We need the lid of a sewer crawler's sealed hull. Datum: the middle of the hull's deck, x forward, y left. The hull is 356 x 110 mm with 10 mm corners, open inside over 334 x 88 mm. Its deck has M3 threads, 7 deep, at 40 mm pitch from x -160 to 160 on y ±51, and at x ±174, y ±20. A 2 mm sealing cord lies in the deck on a line of 339 x 93 mm.

A 400 W converter, 58 x 61 mm, hangs inside and has to lose its heat through this part. Its four M3 screws are at x -120 ±24.15, y ±25.4. An M12 x 1 sealed connector with a 17 mm flange stands at x -75, y 25.

Outside there is sewage and up to 10 m of water; inside, up to 1 bar of gas over the air. 200 a year.

The lid has to seal, stay flat between its screws and carry heat from the converter to the water. I mill it from 6061, which conducts well and leaves a flat face for the cord.

It is 8 mm thick. The converter's blind threads are 4.5 deep with drill points to 5.5, so 2.5 mm of metal stays between them and the water. No converter screw goes through.

Ahead of the converter a recess of 200 x 82 mm, 3 deep, takes out about 130 g and stays inside the cord's line. The 5 mm left there spans 88 mm. At 0.1 MPa of water, with no help from the gas inside, a strip sees 0.1 x 88² / 8 / (25 / 6) = 23 MPa.

Gas at 1 bar lifts the lid with about 0.1 x 339 x 93 = 3,150 N, or 143 N on each of the 22 screws. Their heads are countersunk flush. The connector screws into a thread through the full 8 mm.

The model, in FreeCAD:

```python
"""Lid."""

import FreeCAD as App
import Part
from FreeCAD import Vector

PITCH = {2: 0.4, 2.5: 0.45, 3: 0.5, 4: 0.7, 5: 0.8, 6: 1, 8: 1.25}  # ISO metric coarse
FREE_HOLE = {2: 2.4, 2.5: 2.9, 3: 3.4, 4: 4.5, 5: 5.5, 6: 6.6}  # ISO 273 medium
BODY_L = 356
BODY_W = 110
BODY_R = 10
LID_T = 8
WALL = 11
ROOM_R = 14
SIDE, NOSE = BODY_W / 2, BODY_L / 2
LID_PITCH = 40
LID_INSET = 4
LID_PLUG = (-75, 25)
BRICK_X = -120
BRICK_BOLTS = [(BRICK_X + x, y) for x in (-24.15, 24.15) for y in (-25.4, 25.4)]  # the half brick's standard holes
UP = Vector(0, 0, 1)
DOWN = Vector(0, 0, -1)
SIDES = (-1, 1)


def rounded_plate(length, width, height, radius, x=0):
    """A plate on z = 0, centred on (x, 0), with round corners."""
    box = Part.makeBox(length, width, height, Vector(x - length / 2, -width / 2, 0))
    corners = [e for e in box.Edges if abs(e.CenterOfMass.z - height / 2) < 1e-6]
    return box.makeFillet(radius, corners)


def drilled(places, d, depth, way=DOWN):
    return [Part.makeCylinder(d / 2, depth, p, way) for p in places]


def tapped(places, d, depth, way=DOWN):
    """A blind thread, with the tapping drill two pitches deeper."""
    return drilled(places, d, depth, way) + drilled(places, d - PITCH[d], depth + 2 * PITCH[d], way)


def countersunk(places, d, depth):
    """For ISO 10642."""
    head, hole = 1.12 * d, FREE_HOLE[d] / 2
    sink = head - hole
    tools = []
    for p in places:
        cone = Part.makeCone(head, hole, sink, p, DOWN)
        shank = Part.makeCylinder(hole, depth - sink, p + DOWN * sink, DOWN)
        tools.append(cone.fuse(shank))
    return tools


LID_BOLTS = [(k * LID_PITCH, side * (SIDE - LID_INSET)) for side in SIDES for k in range(-4, 5)] + [(end * (NOSE - LID_INSET), side * LID_PITCH / 2) for end in SIDES for side in SIDES]

lid = rounded_plate(BODY_L, BODY_W, LID_T, BODY_R)
lid = lid.cut(rounded_plate(200, BODY_W - 2 * WALL - 6, 3, ROOM_R, x=52))
lid = lid.cut(countersunk([Vector(x, y, LID_T) for x, y in LID_BOLTS], 3, LID_T))
lid = lid.cut(drilled([Vector(*LID_PLUG, LID_T)], 12, LID_T))
lid = lid.cut(tapped([Vector(x, y, 0) for x, y in BRICK_BOLTS], 3, 4.5, UP))  # the lid is the converter's heat sink

result = lid.removeSplitter()
Part.show(result)
```
